Under a robot's waist gear case, this cover closes the grease room below a drive pinion and holds the bearing at the pinion's tip. The case has a flat face, 124 mm across and looking down, with a 70 mm H7 bore 28 mm deep and four M8 threads on a 98 mm circle. Measured from that face, the 22205 bearing (25 x 52 x 18 mm) reaches from 16 mm above to 2 mm below, and the pinion's tip ends 6 mm below. The reducer above fixes the pinion's height, so the bearing's outer ring must be free to shift a little. The bearing load peaks at 17.5 kN, radially. Fitters must reach an M10 drain plug in the pinion's tip from below. Yearly need: 600.

The seat must be true to the case's bore, or the pinion runs skewed. I turn the cover from C45 and cut spigot and bearing seat in one chucking.

The 70 mm spigot is 18 mm long, 2 mm more than the bearing's height above the face. The case's bore therefore backs the ring, and the four screws don't carry the 17.5 kN. On the ring that load is 17,500 / (52 x 18) = 19 MPa.

The seat's floor lies 3 mm below the face, which gives the outer ring 1 mm of float. A 44 mm well goes 7 mm deeper and leaves 4 mm under the pinion's tip. An O-ring groove in the spigot keeps the grease in; 6.6 mm of wall remains between groove and seat.

The flange is 120 x 22 mm. That leaves 12 mm for an M20 thread in the middle, whose plug comes out so that a key can reach the drain plug.

CAD program (CadQuery, mm):

```python
"""Pinion cover."""

import cadquery as cq

LEAD = 1  # lead-in chamfer
SLIP = 0.03  # off a pin or small spigot in an H7 bore
SNUG = 0.01  # added to the bearing's outside diameter for its seat, an H7 bore
GROOVE = (3, 4, 2.4)
CLEAR = {3: 3.4, 4: 4.5, 5: 5.5, 6: 6.6, 8: 9, 10: 11, 12: 13.5, 16: 17.5, 20: 22}  # ISO 273
SLEW_HIGH = 400
ACCESS = 20
PINION_WIDE, PINION_HUB, PINION_STUB = 58, (100, 9), 39
PINION_TAIL = 4
PINION_BEARING = 52  # outside diameter
LOBE_LOW = 300
COVER_BOLTS, PINION_COVER, COVER_SPIGOT = (4, 98, 8, 45), (120, 22), (70, 18)  # bolts: count, circle, screw, start
COVER_WELL, COVER_FLOAT = (44, 4), 1  # the well's diameter, and its room under the pinion's tip; the room under the bearing


def turned(*profile):
    """Revolves a closed profile of (diameter, z) about Z."""
    return (
        cq.Workplane("XZ")
        .polyline([(d / 2, z) for d, z in profile])
        .close()
        .revolve(360, (0, 0, 0), (0, 1, 0))
    )


def groove_edges(side):
    """The two sides of an O-ring's groove, in a spigot that points along Z this way from z = 0."""
    return side * GROOVE[0], side * (GROOVE[0] + GROOVE[1])


def groove_root(seat):
    return seat - 2 * GROOVE[2]


def ring_groove(seat, side):
    near, far = groove_edges(side)
    return turned((groove_root(seat), near), (seat, near), (seat, far), (groove_root(seat), far))


PINION_END = PINION_HUB[1] + PINION_WIDE
PINION_TIP = PINION_END + PINION_STUB
PINION_GROOVE = PINION_TIP - PINION_TAIL
COVER_SHOULDER = SLEW_HIGH - LOBE_LOW - PINION_GROOVE - COVER_FLOAT
COVER_FLOOR = SLEW_HIGH - LOBE_LOW - PINION_TIP - COVER_WELL[1]


def pinion_cover_profile():
    (d, thick), (spigot, step) = PINION_COVER, COVER_SPIGOT
    spigot, seat = spigot - SLIP, PINION_BEARING + SNUG  # bearing 22205: its outer ring floats in H7, as the reducer places the pinion
    return [(ACCESS, -thick), (d - 8, -thick), (d, 4 - thick), (d, 0), (spigot, 0), (spigot, step - LEAD), (spigot - 2, step), (seat + 2, step), (seat, step - LEAD),
            (seat, COVER_SHOULDER), (COVER_WELL[0], COVER_SHOULDER), (COVER_WELL[0], COVER_FLOOR), (ACCESS, COVER_FLOOR)]


count, circle, screw, start = COVER_BOLTS
bolt_holes = (
    cq.Workplane("XY")
    .polarArray(circle / 2, start, 360, count)
    .circle(CLEAR[screw] / 2)
    .extrude(-PINION_COVER[1])
)

cover = (
    turned(*pinion_cover_profile())
    .cut(ring_groove(COVER_SPIGOT[0], 1))
    .cut(bolt_holes)
)

result = cover
```
